- Datum: the wheel's own axis and middle plane.
- It is rolled round copper, aluminium, thin steel and plastic tube and parts it by pressure, without sawing. Plastic walls run to 6 mm.
- It turns freely on a hardened 7.95 mm pin, in a fork 7 mm wide whose nose reaches 7 mm beyond the axis.
- Radial load: 1 kN in normal cutting, 2 kN at worst.
- At full travel the nearest roller's surface is 18.4 mm from the axis.
- The user replaces it when blunt, so the cost matters. 4,000 a year.

The edge has to stay sharp against steel tube and must not chip, so the wheel is tool steel O1: turned with a blunt edge, hardened, then ground on bevels, bore and hub faces.

A diameter of 30 mm puts the edge 8 mm beyond the fork's nose, 2 mm more than the thickest wall, and keeps it 3.4 mm off the rollers. The hub is 14 mm across, so it too stays out of the cut.

The blade is 3 mm thick and tapers from 18 mm diameter to a land of 0.1 mm. The bevels meet at 2 x atan(1.45 / 6) = 27°.

The hub is 6.85 mm wide, which leaves 0.15 mm in the fork, and it bears on the pin with 2,000 / (6.85 x 8) = 36 MPa at worst. The bore is 8 mm, 0.05 mm over the pin. A 0.8 mm radius joins hub and blade.

CAD program (CadQuery, mm):

```python
"""Cutter wheel."""

import cadquery as cq

WHEEL_D, BLADE_T, BEVEL_D, EDGE_LAND = 30, 3, 18, 0.1
HUB_D, HUB_W, HUB_R = 14, 6.85, 0.8
AXLE_D = 8

wheel = (
    cq.Workplane("XZ")
    .moveTo(AXLE_D / 2, HUB_W / 2)
    .lineTo(HUB_D / 2, HUB_W / 2)
    .lineTo(HUB_D / 2, BLADE_T / 2 + HUB_R)
    .tangentArcPoint((HUB_R, -HUB_R))
    .lineTo(BEVEL_D / 2, BLADE_T / 2)
    .lineTo(WHEEL_D / 2, EDGE_LAND / 2)
    .lineTo(WHEEL_D / 2, -EDGE_LAND / 2)
    .lineTo(BEVEL_D / 2, -BLADE_T / 2)
    .lineTo(HUB_D / 2 + HUB_R, -BLADE_T / 2)
    .tangentArcPoint((-HUB_R, -HUB_R))
    .lineTo(HUB_D / 2, -HUB_W / 2)
    .lineTo(AXLE_D / 2, -HUB_W / 2)
    .close()
    .revolve(360, (0, 0, 0), (0, 1, 0))
)

result = wheel
```
